An indoor robot drives on two hub motors. This part holds one motor's fixed axle and helps to carry a bridge plate above the chassis.

Datum: chassis top, below the wheel axis; x forward, y outward from the robot's centreline, z up.
- Axle: M12 with a flat 5 mm above its centre, at z 24.2. Its spacer bears on a face at y 58, and a nut pulls from inboard.
- Chassis: four M4 screws from below at x ±9 and ±28, y 47.5; 3.2 mm locating holes at x ±18.5.
- Bridge: underside at z 45.2; two M4 screws from above at x ±24, y 47.5.
- Encoder board: two M2.5 screws at x ±20, z 36.9, from outboard.
- Loads: 8.2 Nm from wheel shocks, 2 Nm motor torque, 100 N fore or aft 66 mm above the bridge.
- Keep outside y 38, where a hinge pin passes.
- Indoors; 3,000 a year.

Chassis and bridge lie 45.2 mm apart with the axle between them, so a channel that opens inboard joins all three in one piece. It is laser-cut from 3.04 mm DC01, bent twice and zinc-plated.

The web is 72 mm long. Half of the 8.2 Nm goes to each flange; across the 60 mm beside the axle hole that averages about 45 MPa, well within mild steel. The pull from the bridge lies in the web's own plane, where it is stiffest.

The axle hole is a D whose flat sits 5.1 mm above the centre. It takes the motor's reaction torque, so the nut only has to clamp.

The flanges are 19 mm wide and end at y 39, which clears the hinge pin. Their 5.4 mm holes take self-clinching M4 nuts, because a loose nut inside the channel is hard to hold. These six holes end 1.8 mm from the start of the bends, and the encoder's two 1 mm from it, where bending would pull them oval; so all eight are drilled after bending, not laser-cut. Two reamed holes in the foot take pressed dowels that locate the wheel on the chassis; they end 3 mm from the bend, still under two thicknesses, so they too are drilled and reamed after bending.

The part in build123d (millimetres):

```python
"""Motor bracket. Here z is measured from the floor: the brief's datum, the chassis top, lies at z 20.76."""

from build123d import *

CLINCH_HOLE = 5.4
PLATE, BEND_R = 3.04, 3  # 11 gauge steel
CHASSIS_Z = 16
CHASSIS_T = 4.76
CHASSIS_TOP = CHASSIS_Z + CHASSIS_T
WHEEL_D = 90
BRACKET_Y, BRACKET_L, BRACKET_FLANGE, BRACKET_TOP, BRACKET_HOLE_Y = 58, 72, 19, 66, 47.5
BRACKET_SCREWS_X, BRACKET_DOWELS_X, BRIDGE_SCREWS_X = (-28, -9, 9, 28), (-18.5, 18.5), (-24, 24)
AXLE_THREAD = 12
AXLE_FLAT = 5
ENCODER_Y = 20.2
ENCODER_HOLES = [(-20, -7.5), (20, -7.5)]
UP = (Align.CENTER, Align.CENTER, Align.MIN)
CUT = Mode.SUBTRACT


def folded(plane, points, t, r):
    """The section of a strip t thick that lies to the left of the points, with square bends of inside radius r."""
    ways = [(Vector(b) - Vector(a)).normalized() for a, b in zip(points, points[1:])]
    lefts = [Vector(-w.Y, w.X) * t for w in ways]
    other = [Vector(p) + n for p, n in zip(points, [lefts[0], *(a + b for a, b in zip(lefts, lefts[1:])), lefts[-1]])]
    with BuildSketch(plane) as s:
        with BuildLine():
            Polyline(*points, *other[::-1], close=True)
        make_face()
        for p, q, a, b in zip(points[1:], other[1:], ways, ways[1:]):
            inner, outer = (q, p) if a.cross(b).Z > 0 else (p, q)
            fillet(s.vertices().sort_by_distance(inner)[0], r)
            fillet(s.vertices().sort_by_distance(outer)[0], r + t)
    return s.sketch


ENCODER_SCREWS = [(x, WHEEL_D / 2 + ENCODER_Y + y) for x, y in ENCODER_HOLES]
DOWEL_SEAT = 2.97

toe = BRACKET_Y - BRACKET_FLANGE
with BuildPart() as p:
    extrude(folded(Plane.YZ, [(toe, CHASSIS_TOP), (BRACKET_Y, CHASSIS_TOP), (BRACKET_Y, BRACKET_TOP), (toe, BRACKET_TOP)], PLATE, BEND_R), BRACKET_L / 2, both=True)
    with BuildSketch(Plane.XZ.offset(-BRACKET_Y)):  # the D-hole takes the motor's reaction torque
        with Locations((0, WHEEL_D / 2)):
            Circle(AXLE_THREAD / 2 + 0.1)
        with Locations((0, WHEEL_D / 2 + AXLE_FLAT + 0.1)):
            Rectangle(AXLE_THREAD, 3, align=(Align.CENTER, Align.MIN), mode=CUT)
        with Locations(*ENCODER_SCREWS):
            Circle(2.5 / 2)
    extrude(amount=PLATE, mode=CUT)
    for xs, z, d in ((BRACKET_SCREWS_X, CHASSIS_TOP, CLINCH_HOLE), (BRACKET_DOWELS_X, CHASSIS_TOP, DOWEL_SEAT), (BRIDGE_SCREWS_X, BRACKET_TOP - PLATE, CLINCH_HOLE)):
        with Locations(*[(x, BRACKET_HOLE_Y, z) for x in xs]):
            Cylinder(d / 2, PLATE, align=UP, mode=CUT)

result = p.part
```
